- Closes the slit end of a sleeve on a sliding pipe, so that a musician can lock the pipe by hand.
- Sleeve: nickel silver, 13.5 mm outside, with a 0.8 mm slit to full depth over its last 9 mm. To grip, its girth must shrink by 0.16 mm.
- Thumbscrew: M3 × 0.5, 15 mm long under a 5.2 mm shoulder. It crosses the slit square to the sleeve, 9.5 mm from the sleeve's axis.
- A brace post, 7 mm thick, is soldered on the side away from the screw; its end is hollowed for an outside radius of 8 mm.
- The pipe must resist a 25 N push along its axis.
- Hand sweat; no sharp edges.
- One per horn, 1,500 a year.

A ring with a cross lug for the screw would waste much metal if milled from bar, so it is forged in brass CW617N, with 3° of draft on the ring. Flat lug ends would have no draft, so they are forged domed, 0.8 mm proud, and faced to length. Boring, drilling and slitting follow.

Facing and slitting alone would leave the collar's edges sharp, which the brief forbids. Every edge that a hand can reach, the slit's included, is broken by 0.2 mm before the collar is fitted; the lug's 5.6 mm end keeps a 5.2 mm flat, the full width of the screw's shoulder. The edges of the bore and of the screw's hole stay plain, as sleeve and screw cover them.

The ring is 16 mm across and 9 mm long, to cover the full-depth slit. Its 13.6 mm bore leaves 0.05 mm for solder and a 1.2 mm wall at mid-length, thin enough to flex. A 0.8 mm slit runs through ring and lug, in line with the sleeve's.

The lug is 12 mm long. One side is drilled 3.4 mm to clear the screw and the other is threaded for 5.6 mm, so tightening draws the two together.

With friction of 0.15, holding 25 N takes 25 / (2π × 0.15) = 27 N of screw pull. Finger torque of 100 N mm gives about 100 / (0.2 × 3) = 170 N, which leaves plenty to bend the ring.

The model, in FreeCAD:

```python
"""Clamp collar."""

from math import radians, tan

import FreeCAD as App
import Part
from FreeCAD import Vector

GAP = 0.05
SET_THREAD = 3
OUTER_D = 13.5  # the nearest stock tube
SLIT = 0.8
COLLAR_D, COLLAR_L, LUG_OFFSET, LUG_D, LUG_END, LUG_L, DRAFT = 16, 9, 9.5, 7.5, 5.6, 12, 3
COLLAR_END = COLLAR_D / 2 - COLLAR_L / 2 * tan(radians(DRAFT))  # radius of the ring's ends
BREAK = 0.2  # on every edge that a hand can reach

ORIGIN = Vector(0, 0, 0)
X_AXIS = Vector(1, 0, 0)
Z_AXIS = Vector(0, 0, 1)
LUG_CENTRE = Vector(0, -LUG_OFFSET, 0)


def polygon_face(points):
    corners = [Vector(*p) for p in points]
    return Part.Face(Part.makePolygon(corners + corners[:1]))


def collar_forging():
    r, end = COLLAR_D / 2, COLLAR_END
    ring = polygon_face([
        (0, 0, -COLLAR_L / 2),
        (end, 0, -COLLAR_L / 2),
        (r, 0, 0),
        (end, 0, COLLAR_L / 2),
        (0, 0, COLLAR_L / 2),
    ]).revolve(ORIGIN, Z_AXIS, 360)
    lug = polygon_face([
        (-LUG_L / 2, 0, 0),
        (-LUG_L / 2, LUG_END / 2, 0),
        (-1, LUG_D / 2, 0),
        (1, LUG_D / 2, 0),
        (LUG_L / 2, LUG_END / 2, 0),
        (LUG_L / 2, 0, 0),
    ]).revolve(ORIGIN, X_AXIS, 360)
    return ring.fuse(lug.translated(LUG_CENTRE)).removeSplitter()


def vee(skin):
    """Section of a V that breaks both of the slit's edges at a skin, so far toward -Y."""
    tip, size = SLIT / 2 + BREAK - skin, COLLAR_D / 2
    return polygon_face([(0, tip, 0), (-size, tip - size, 0), (size, tip - size, 0)])


screw_hole = Part.makeCylinder(SET_THREAD / 2, 2 * LUG_L, Vector(-LUG_L, -LUG_OFFSET, 0), X_AXIS)
clearance = Part.makeCylinder(SET_THREAD / 2 + 0.2, LUG_L, Vector(-LUG_L, -LUG_OFFSET, 0), X_AXIS)
bore = Part.makeCylinder(OUTER_D / 2 + GAP, 2 * COLLAR_L, Vector(0, 0, -COLLAR_L))

# The slit flares at the ring's ends
half, top = SLIT / 2, COLLAR_L / 2
slit_y = -LUG_OFFSET / 2
slit = polygon_face([
    (-half - BREAK, slit_y, -top),
    (-half, slit_y, BREAK - top),
    (-half, slit_y, top - BREAK),
    (-half - BREAK, slit_y, top),
    (half + BREAK, slit_y, top),
    (half, slit_y, top - BREAK),
    (half, slit_y, BREAK - top),
    (half + BREAK, slit_y, -top),
]).extrude(Vector(0, -LUG_OFFSET, 0))

# One V runs round the lug and one along the ring; only the room they share is cut, so neither gouges the other's metal
ring_vee = vee(COLLAR_END).translated(Vector(0, 0, -COLLAR_L)).extrude(Vector(0, 0, 2 * COLLAR_L))
lug_vee = vee(LUG_D / 2).revolve(ORIGIN, X_AXIS, 360).translated(LUG_CENTRE)
slit_edges = lug_vee.common(ring_vee)

collar = collar_forging()
end_edges = [e for f in collar.Faces if isinstance(f.Surface, Part.Plane) for e in f.Edges]
collar = collar.makeChamfer(BREAK, end_edges)  # the ends of ring and lug
result = collar.cut(screw_hole).cut(clearance).cut(bore).cut(slit).cut(slit_edges).removeSplitter()
Part.show(result)
```
